A rover's battery is changed in the field from below. This part carries the pack and closes the belly. Places are from the middle of the axle: x along it, y rearward, z up.

- Pack: 56 × 68 × 19 mm with round long sides, 155 g, centred at y = 13, its top at z = -17.7. Foam pads on the frame press on it from above.
- Frame: M2.5 threads in its underside, z = -15, at (±34.5, -28) and (±34.5, 42).
- The hull has a ledge at z = -16.5, with holes for these screws. A foam gasket 2 mm thick lies against it and must end up 1.4 mm thick.
- The belly lies at about z = -41. Nothing may stand out of it.
- Hull posts 9 mm across stand at (±30.5, -38) and (±42.5, 35).
- In a drop the pack presses down with about 64 N.
- Sand and dust; two a year.

Carrying the pack and closing the belly become one piece, so four screws do the whole change. It needs a deep pocket and an outside that follows the hull's curve. Sintered PA12 gives both without a mould.

The pocket is 57 × 69 mm, 0.5 mm larger than the pack all round, and its long lower edges are rounded like the cells. The walls are 2.5 mm. The floor is at least 4 mm thick where it meets the belly's flat, ample for 64 N spread over the pack.

The rim stops at z = -17.9. At each screw a boss 6 mm across stands 1.4 mm higher and lands on the ledge, so it sets the gasket's squeeze whatever the torque.

The screws sit in ears that run out from the tray and pass the hull's posts. Their heads are sunk far inside the belly, where stones can't reach them. The outside is cut to the hull's own surface and lacquered.

The part in build123d (millimetres):

```python
"""Battery cradle. It is the belly's hatch too: four screws let it down with the pack in it."""

import functools
import math
from build123d import *

HULL_CORNERS = [(-58, -18, 5), (-58, 17, 5), (-39, 32, 3), (45, 38, 12), (60, 22, 8),
                (60, -31, 8), (55, -41, 5), (-27, -41, 10)]
HULL_CROWN = 2.5  # degrees by which each side bows
HULL_ROWS = [(30, 0, 0, 0, 0), (32.5, 0.09, 0.008, 0.7, 0.3), (35, 0.22, 0.03, 1.3, 1.2), (38, 0.42, 0.11, 1.5, 1.3), (42, 0.65, 0.3, 1.2, 0.9),
             (46, 0.82, 0.49, 0.7, 0.5), (51, 0.93, 0.69, 0.3, 0.2), (57, 0.985, 0.87, 0.1, 0), (63, 1, 0.97, 0, 0), (68, 1, 1, 0, 0)]
SHOULDER_R, SHOULDER_END_X = 31, 90
COLLAR_R, COLLAR_L = 29, 14  # the hull's round end, beyond the shoulder
GASKET_GAP = 1.4
FRAME_H = 30
FRAME_TOP = FRAME_H / 2
PACK_W, PACK_L, PACK_H, PACK_Y = 56, 68, 19, 13  # three 18650 cells side by side
PAD_T = 4
PAD_SQUEEZE = 1.3
CRADLE_WALL, CRADLE_EAR_D, CRADLE_SEAT, CRADLE_PLAY = 2.5, 8, 6, 0.5
CRADLE_W, CRADLE_L = PACK_W + 2 * CRADLE_PLAY, PACK_L + 2 * CRADLE_PLAY  # inside
WELL_T, CRADLE_BOSS_D = 1.5, 6  # the lower shell lines the cradle up to a ledge, which takes its gasket
LEDGE_Z = -FRAME_TOP - WELL_T
CRADLE_SCREWS = [(s * 34.5, y) for y in (-28, 42) for s in (-1, 1)]
THREADS = {2: (0.4, 2.4, 3.8, 1.5), 2.5: (0.45, 2.9, 4.5, 2), 3: (0.5, 3.4, 5.5, 2.5), 4: (0.7, 4.5, 7, 3)}
UP = (Align.CENTER, Align.CENTER, Align.MIN)


def clearance(size):
    return THREADS[size][1]


def facing_down(z, spots):
    return [Location((x, y, z), (180, 0, 0)) for x, y in spots]


def hull_section(front, rear, inset, step):
    """The side view, drawn toward the shoulder's circle by so much at the front and at the rear, with the roof lower by the step."""
    sides = zip(HULL_CORNERS, HULL_CORNERS[1:] + HULL_CORNERS[:1])
    normals = [math.degrees(math.atan2(b[0] - a[0], a[1] - b[1])) for a, b in sides]
    way = lambda angle: Vector(1, 0).rotate(Axis.Z, angle)
    spots = []
    for k, (y, z, radius) in enumerate(HULL_CORNERS):
        first, turn, blend = normals[k - 1], (normals[k - 1] - normals[k]) % 360, front if y < 0 else rear
        centre = Vector(y, z) - way(first - turn / 2) * radius / math.cos(math.radians(turn / 2))
        for angle in (first - HULL_CROWN, first - turn + HULL_CROWN):
            spots.append((centre * (1 - blend) - Vector(0, step if z > SHOULDER_R else 0) + way(angle) * (radius + (SHOULDER_R - radius) * blend - inset), angle))
    arcs = []
    for (p, a), (q, b) in zip(spots, spots[1:] + spots[:1]):
        bow = (q - p).rotate(Axis.Z, 90) / 2 * math.tan(math.radians((a - b) % 360 / 4))
        arcs.append(Edge.make_three_point_arc(p, (p + q) / 2 + bow, q))
    return Face(Wire(arcs))


@functools.cache
def skin(depth):
    """The right half of the body, or of what lies that deep under its surface."""
    sections = [Plane.YZ.offset(x - 0.6 * depth) * hull_section(front, rear, bevel + depth, step) for x, front, rear, bevel, step in HULL_ROWS]
    with BuildPart(mode=Mode.PRIVATE) as body:
        extrude(sections[0], sections[0].center().X, dir=(-1, 0, 0))
        loft(sections)
        extrude(sections[-1], SHOULDER_END_X - depth - sections[-1].center().X, dir=(1, 0, 0))
        with BuildSketch(Plane.YZ.offset(SHOULDER_END_X - depth)):
            Circle(COLLAR_R - depth)
        extrude(amount=COLLAR_L)
    return body.part


def hatch(margin, top):
    """The battery cradle's plan, wider by the margin, from that height down through the belly."""
    with BuildPart(mode=Mode.PRIVATE) as prism:
        with BuildSketch(Plane.XY.offset(top)):
            with Locations((0, PACK_Y)):
                RectangleRounded(CRADLE_W + 2 * (CRADLE_WALL + margin), CRADLE_L + 2 * (CRADLE_WALL + margin), CRADLE_WALL + margin)
            for x, y in CRADLE_SCREWS:
                toward = Vector(math.copysign(CRADLE_W / 2 - 3, x), y + 9 if y < 0 else y)
                with Locations((toward + Vector(x, y)) / 2):
                    SlotCenterToCenter((toward - Vector(x, y)).length, CRADLE_EAR_D + 2 * margin, rotation=math.degrees(math.atan2(y - toward.Y, x - toward.X)))
        extrude(amount=-SHOULDER_R)
    return prism.part


with BuildPart() as cradle:
    add(hatch(0, LEDGE_Z - GASKET_GAP))
    add(skin(0), mode=Mode.INTERSECT)
    mirror(about=Plane.YZ)
    with Locations(*facing_down(LEDGE_Z, CRADLE_SCREWS)):
        Cylinder(CRADLE_BOSS_D / 2, GASKET_GAP, align=UP)  # these set the gasket's squeeze
    with BuildSketch(Plane.XZ.offset(-PACK_Y)):
        with Locations((0, -FRAME_TOP)):
            RectangleRounded(CRADLE_W, 2 * (PAD_T - PAD_SQUEEZE + PACK_H), PACK_H / 2 - 1)
    extrude(amount=CRADLE_L / 2, both=True, mode=Mode.SUBTRACT)
    with Locations(*facing_down(-FRAME_TOP, CRADLE_SCREWS)):
        Cylinder(clearance(2.5) / 2, CRADLE_SEAT, align=UP, mode=Mode.SUBTRACT)
        with Locations((0, 0, CRADLE_SEAT)):
            Cylinder(THREADS[2.5][2] / 2 + 0.4, SHOULDER_R, align=UP, mode=Mode.SUBTRACT)

result = cradle.part
```
